An arm of a folding drone must snap into place at both ends of its swing and stay there. A spring in the arm's hinge pushes this part up against a fixed cross pin; the part turns with the arm.

- Cross pin: hardened, 2 mm thick, 10 mm long, through a 4.95 mm shank on the hinge axis.
- Seen from above and counted anticlockwise from the arm's direction, the pin lies at 146.4° with the arm open and at 269° folded.
- Pocket in the arm: 11 mm bore, its floor 10.8 mm below the pin's axis. A slot 3.2 mm wide, toward the arm, reaches 6.9 mm from the axis.
- Spring: 10.6 mm outside, 142 N at 8.1 mm long, solid at 6.4 mm.
- At each end the arm must press on its stop with at least 0.5 N m before friction, and swing without a detent in between.
- 400 a year.

The spring's push has to become a turning moment, so this is a face cam with two equal lobes, one for each end of the pin. The flanks are helical and rise 26.4 mm in a turn: 142 N × 26.4 / 2π gives 0.60 N m at the stops.

On either stop the pin rests 0.7 mm below the lobes' lands. The flanks run on another 0.35 mm, so the pin never touches the valley floor and the spring keeps pressing. Between the ends it slides on level lands, with the spring at 7.4 mm, still 1 mm from solid.

The ring is 10.8 mm across and 2.4 mm thick, with a 5.1 mm bore and a key 3.1 mm wide that lets it slide but not turn. Pin and flank touch along short lines, which calls for a hard surface: 16MnCr5, milled, case-hardened and ground. The crests are rounded so that the pin passes over without biting.

CAD program (build123d, mm):

```python
"""Left rear cam."""

from math import atan, cos, degrees, hypot, radians, sin, tan
from build123d import *

REAR_OPEN = 56.4
REAR_FOLDED = 179
DETENT_D = 2
CAM_T, CAM_LIFT, CAM_KEY_W, CAM_KEY_X = 2.4, 0.7, 3.2, 6.9
CAM_D, CAM_BORE, CAM_PAST, CAM_LEAD, CAM_CREST_R = 10.8, 5.1, 0.35, 26.4, 0.3  # how far a flank runs on below the pin at its stop; its rise in a turn; its crest at the bore
CAM_FLOOR, CAM_RUN_OUT = CAM_T - CAM_LIFT - CAM_PAST, 0.02  # the flanks run out just below the floor of the valleys
ON = (Align.CENTER, Align.CENTER, Align.MIN)
CUT = Mode.SUBTRACT


def polar(radius, angle):
    return radius * cos(radians(angle)), radius * sin(radians(angle))


def outline(*corners):
    """A closed outline through corners (u, v) or (u, v, radius)."""
    with BuildSketch() as sketch:
        Polygon(*[c[:2] for c in corners], align=None)
        for u, v, radius in (c for c in corners if len(c) > 2):
            fillet(sketch.vertices().sort_by_distance((u, v, 0))[0], radius)
    return sketch.sketch


def rectangle(u0, u1, v0, v1, radius=0):
    return outline(*[(u, v, radius) if radius else (u, v) for u, v in ((u0, v0), (u1, v0), (u1, v1), (u0, v1))])


def prism(shape, z0, z1, plane=Plane.XY, mode=Mode.ADD, taper=0):
    """Extrudes an outline from z0 to z1 along the normal of its plane."""
    extrude(plane.offset(z0) * shape, amount=abs(z1 - z0), dir=plane.z_dir * (1 if z1 > z0 else -1), taper=taper, mode=mode)


def disc(d, z0, z1, x=0, y=0, mode=Mode.ADD):
    with Locations((x, y, min(z0, z1))):
        Cylinder(d / 2, abs(z1 - z0), align=ON, mode=mode)


def cam_path(steps=4):
    """How the cross pin's underside climbs a flank, in three runs of (angle from the end of the crest, height, rise a radian):
    out of the valley, up a helix, and over an arc that ends level on the land."""
    bore, arc, rate = CAM_BORE / 2, CAM_CREST_R + DETENT_D / 2, CAM_LEAD / radians(360)
    steepest, shares = atan(rate / bore), [k / steps for k in range(steps + 1)]
    crest = [(-degrees(arc * sin(a) / bore), CAM_T - arc * (1 - cos(a)), bore * tan(a)) for a in (steepest * (1 - u) for u in shares)]
    angle, height, _ = crest[0]
    helix = [(angle - degrees(drop / rate), height - drop, rate) for drop in ((height - CAM_FLOOR + CAM_RUN_OUT) * (1 - u) for u in shares)]
    return [(*helix[0][:2], bore * tan(steepest * u)) for u in shares], helix, crest


FLANK_ANGLE = -cam_path()[0][0][0]


def cam_flanks(opened, folded, side):
    """The two flanks of a lobe, each as the angle at which its crest ends and the way that it rises. On either stop the pin lies CAM_LIFT below the land."""
    run, way = FLANK_ANGLE - 360 * (CAM_PAST + CAM_RUN_OUT) / CAM_LEAD, -side if folded > opened else side
    return [(90 - side * angle + rises * run, rises) for angle, rises in ((opened, way), (folded, -way))]


def flank_section(x, rises):
    """A flank is what the cross pin sweeps; this is its section so far out along its middle."""
    r = DETENT_D / 2

    def contact(angle, height, rate):
        a, along = radians(angle + FLANK_ANGLE / 2), x
        for _ in range(12):  # where on the pin's length it touches
            ahead = r * rate / hypot(rate, along)
            along = (x + ahead * sin(a)) / cos(a)
        return Vector(x, rises * (along * sin(a) + ahead * cos(a)), height + r - r * along / hypot(rate, along))

    runs = [[contact(*row) for row in run] for run in cam_path()]
    foot, crest = runs[0][0], runs[-1][-1]
    corners = [crest, Vector(x, crest.Y + rises * 0.3, CAM_FLOOR / 2), Vector(x, foot.Y, CAM_FLOOR / 2), foot]
    return Face(Wire([Edge.make_spline(run, parameters=list(range(len(run)))) for run in runs] + [Edge.make_line(a, b) for a, b in zip(corners, corners[1:])]))


opened = REAR_OPEN
folded = REAR_FOLDED
side = -1

key, flanks, inner = CAM_KEY_W / 2 - 0.05, cam_flanks(opened, folded, side), CAM_BORE / 2 - 0.15
(start, _), (end, _) = flanks
with BuildSketch() as plan:
    Circle(CAM_D / 2)
    add(rectangle(0, CAM_KEY_X - 0.1, -key, key, key - 0.01))
with BuildPart() as part:
    disc(3 * CAM_KEY_X, 0, CAM_FLOOR)
    for half in (0, 180):
        prism(outline((0, 0), *[polar(1.3 * CAM_KEY_X, half + angle) for angle in (start, (start + end) / 2, end)]), 0, CAM_T)
        for angle, rises in flanks:
            loft([Rot(Z=half + angle - rises * FLANK_ANGLE / 2) * flank_section(inner + (CAM_KEY_X - inner) * (k / 7) ** 1.5, rises) for k in range(8)])
    prism(plan.sketch, 0, CAM_T + 1, mode=Mode.INTERSECT)
    disc(CAM_BORE, 0, CAM_T + 1, mode=CUT)

result = part.part
```
